- Fastens the inner end of a flat hairspring to a small arbor in a dial indicator.
- The arbor offers a hard, smooth 2.03 mm seat, 1.4 mm long, in front of a wheel; a fixed plate lies 1.8 mm in front of that wheel.
- The spring is bronze strip, 0.1 mm thick and 0.2 mm wide. Its straight tail runs outward 0.2 mm to the side of the arbor's axis, 0.7 mm in front of the wheel, starting 1.1 mm from the axis.
- The first coil comes as close as 1.72 mm to the axis and must stay free.
- Spring torque: up to 0.11 N·mm.
- At assembly the fitter must be able to turn the part on its seat to trim the spring's preload; afterwards it must stay.
- 20,000 a year.

It has to hold by friction and still be adjustable, so it is a split ring: a 2 mm bore that springs open onto the 2.03 mm seat. A 0.4 mm slit through one side lets it do so, and gives the fitter's blade a hold for turning it.

Brass C360 turns and drills cleanly, and is soft enough to be crimped. The ring is turned, cross-drilled, and its slit broached. At 3 mm outside it stays 0.22 mm clear of the first coil and has a 0.5 mm wall. Its 1.4 mm length uses the whole seat.

The spring's tail goes into a 0.4 mm hole at mid-length, drilled 0.2 mm off the axis to match the tail. The strip measures 0.22 mm across its corners, so it enters easily, and the wall is then crimped onto it. The hole lies a quarter turn from the slit, where the ring is whole.

The model, in FreeCAD:

```python
"""Collet."""

import FreeCAD as App
import Part
from FreeCAD import Vector

SEAT = 2
COLLET_D, COLLET_L, COLLET_SLIT, HAIR_HOLE = 3, 1.4, 0.4, 0.4
HAIR_START = (0.2, 1.1)

collet = Part.makeCylinder(COLLET_D / 2, COLLET_L).cut(
    Part.makeCylinder(SEAT / 2, COLLET_L)
)

slit = Part.makeBox(COLLET_D, COLLET_SLIT, COLLET_L, Vector(0, -COLLET_SLIT / 2, 0))

# takes the hairspring's tail
hair_hole = Part.makeCylinder(
    HAIR_HOLE / 2, COLLET_D, Vector(HAIR_START[0], 0, COLLET_L / 2), Vector(0, 1, 0)
)

result = collet.cut(slit).cut(hair_hole)
Part.show(result)
```
